A camera inside a clear dome tilts on a cross shaft, driven by a small servo. This is the gear on that shaft. Datum: the dome's centre, which lies on the shaft's axis; distances run outward along the shaft.

- Shaft: 5 mm, ending at 37.8 mm, with a flat 2 mm from its axis from 29.6 mm outward.
- A bearing bush ends at 29.0 mm.
- Mating pinion: acetal, 34 teeth, module 0.8, 20°, face from 33.8 to 37.8 mm, its axis 31.2 mm away.
- The dome's inside is a sphere of 45 mm radius. Nothing may touch it.
- Torque on the shaft: up to 0.21 N m. Travel: 60° each way, at 60° a second.
- Dry air, no grease near the lens.
- The gear must come off for service.
- 60 a year.

Centre distance and pinion fix the teeth: 2 x 31.2 / 0.8 - 34 = 44. I turn the blank from free-cutting brass, ream it and hob it on its bore, so the teeth run true. Brass against acetal runs dry.

The dome must stay clear. The tips are 36.8 mm across and the outer face lies at 37.8 mm, so the corner is √(37.8² + 18.4²) = 42 mm from the centre, 3 mm inside the dome.

The face is 4 mm wide, like the pinion's. The load is 0.21 / 0.0176 = 12 N at the pitch circle, about 10 MPa at a tooth's root.

A hub of 14 mm fills the space towards the bush, 4.6 mm long, and leaves 0.2 mm of play. It holds an M3 set screw on the shaft's flat. The shaft ends at the gear's outer face, so a hub on that side would have nothing to clamp.

The model, in build123d:

```python
"""Tilt gear. z runs outward along the shaft, from the teeth's inner face, 33.8 mm from the dome's centre."""

from collections import namedtuple
from math import acos, cos, degrees, pi, radians, sin, tan
from build123d import *

PITCH = {2: 0.4, 3: 0.5, 4: 0.7, 5: 0.8, 6: 1, 8: 1.25, 10: 1.5}  # ISO coarse threads
EDGE_BREAK = 0.2  # on the rims of grooves; this gear has none
X = Vector(1, 0, 0)
Turning = namedtuple("Turning", "outside inside grooves threads", defaults=((), (), ()))
Bore = namedtuple("Bore", "at along d depth tap tap_depth sink ream flat pitch", defaults=(0, 0, 0, False, False, 0))


def polar(radius, angle, z=0):
    return Vector(radius * cos(radians(angle)), radius * sin(radians(angle)), z)


def tapped(at, along, m, deep, spare=None):
    return Bore(Vector(at), along, round(m - PITCH[m], 1), deep + (spare or 3 * PITCH[m]), m, deep)


MODULE = 0.8
GEAR_TEETH = 44
GEAR_W = 4
GEAR_X = 33.8
BACKLASH = 0.08
TILT_SHAFT_D = 5
GEAR_SCREW_X = GEAR_X - 2.2
GEAR = Turning([(14, -4.6, 0.3), (14, 0), (MODULE * (GEAR_TEETH + 2), 0), (MODULE * (GEAR_TEETH + 2), GEAR_W)], [(TILT_SHAFT_D, -4.6), (TILT_SHAFT_D, GEAR_W)])
GEAR_HOLES = [tapped((7, 0, GEAR_SCREW_X - GEAR_X), -X, 3, 6, 1)]


def outline(corners, across=1):
    """A closed sketch through the corners, with their chamfers and rounds."""
    points = [Vector(c[0] * across, c[1]) for c in corners]
    ends = []
    for k, (point, corner) in enumerate(zip(points, corners)):
        size = corner[2] if len(corner) > 2 else 0
        back, ahead = (points[k - 1] - point).normalized(), (points[(k + 1) % len(points)] - point).normalized()
        run = size if size >= 0 else -size / tan(acos(back.dot(ahead)) / 2)
        ends.append((point + back * run, point + ahead * run, size, back))
    with BuildSketch() as sketch:
        with BuildLine():
            for k, (start, end, size, back) in enumerate(ends):
                if (start - ends[k - 1][1]).length > 1e-6:
                    Line(ends[k - 1][1], start)
                if size > 0:
                    Line(start, end)
                elif size < 0:
                    TangentArc(start, end, tangent=-back)
        make_face()
    return sketch.sketch


def half_section(turning):
    """Half of a turned piece's section, with its grooves and with inside threads at their major diameter."""
    low, high = turning.outside[0][1], turning.outside[-1][1]
    with BuildSketch(Plane.XZ) as sketch:
        add(outline([(0, low), *turning.outside, (0, high)], 0.5))
        if turning.inside:
            add(outline([(400, low), *turning.inside, (400, high)], 0.5), mode=Mode.INTERSECT)
        for groove in turning.grooves:
            with Locations((groove.root / 2, groove.start)):
                Rectangle(20, groove.width, align=Align.MIN, mode=Mode.SUBTRACT)
            if groove.rim:
                chamfer(corners_near(sketch, [(groove.rim / 2, groove.start + z) for z in (0, groove.width)]), EDGE_BREAK)
        for thread in turning.threads:
            if not thread.male:
                with Locations((0, (thread.start + thread.end) / 2)):
                    Rectangle(thread.d, abs(thread.end - thread.start), mode=Mode.SUBTRACT)
    return sketch.sketch


def drill_shape(bore):
    mouth = bore.tap or bore.d
    corners = [(0, -0.5), (bore.sink or mouth, -0.5)]
    if bore.sink:
        corners += [(bore.sink, 0), (mouth, (bore.sink - mouth) / 2)]
    if bore.tap:
        corners += [(bore.tap, bore.tap_depth), (bore.d, bore.tap_depth)]
    with BuildPart() as hole:
        with BuildSketch(Plane.XZ):
            add(outline([*corners, (bore.d, bore.depth), (0, bore.depth + (0 if bore.flat else 0.3 * bore.d))], 0.5))
        revolve(axis=Axis.Z)
    return hole.part


def holes(bores):
    """Drills, taps and countersinks the part that is being built."""
    add([Plane(bore.at, z_dir=bore.along) * drill_shape(bore) for bore in bores], mode=Mode.SUBTRACT)


def corners_near(sketch, points):
    return [min(sketch.vertices(), key=lambda v: (Vector(v) - Vector(p)).length) for p in points]


def spur_outline(teeth):
    """Involute teeth of 20 degrees, with one tooth on +x."""
    pitch_r = MODULE * teeth / 2
    base_r, root_r, tip_r = pitch_r * cos(radians(20)), pitch_r - 1.25 * MODULE, pitch_r + MODULE + 0.1
    involute = lambda r: tan(acos(min(base_r / r, 1))) - acos(min(base_r / r, 1))
    half = lambda r: degrees((pi * MODULE / 2 - BACKLASH) / (2 * pitch_r) + involute(pitch_r) - involute(r))
    with BuildSketch() as sketch:
        with BuildLine():
            for k in range(teeth):
                middle = 360 * k / teeth
                for side in (-1, 1):
                    ThreePointArc(*[polar(r, middle + side * half(r)) for r in (root_r, pitch_r, tip_r)])
                Line(polar(tip_r, middle - half(tip_r)), polar(tip_r, middle + half(tip_r)))
                Line(polar(root_r, middle + half(root_r)), polar(root_r, middle + 360 / teeth - half(root_r)))
        make_face()
    return sketch.sketch


with BuildPart() as gear:
    extrude(spur_outline(GEAR_TEETH), 2 * GEAR_W, both=True)
    revolve(half_section(GEAR), Axis.Z, mode=Mode.INTERSECT)
    holes(GEAR_HOLES)

result = gear.part
```
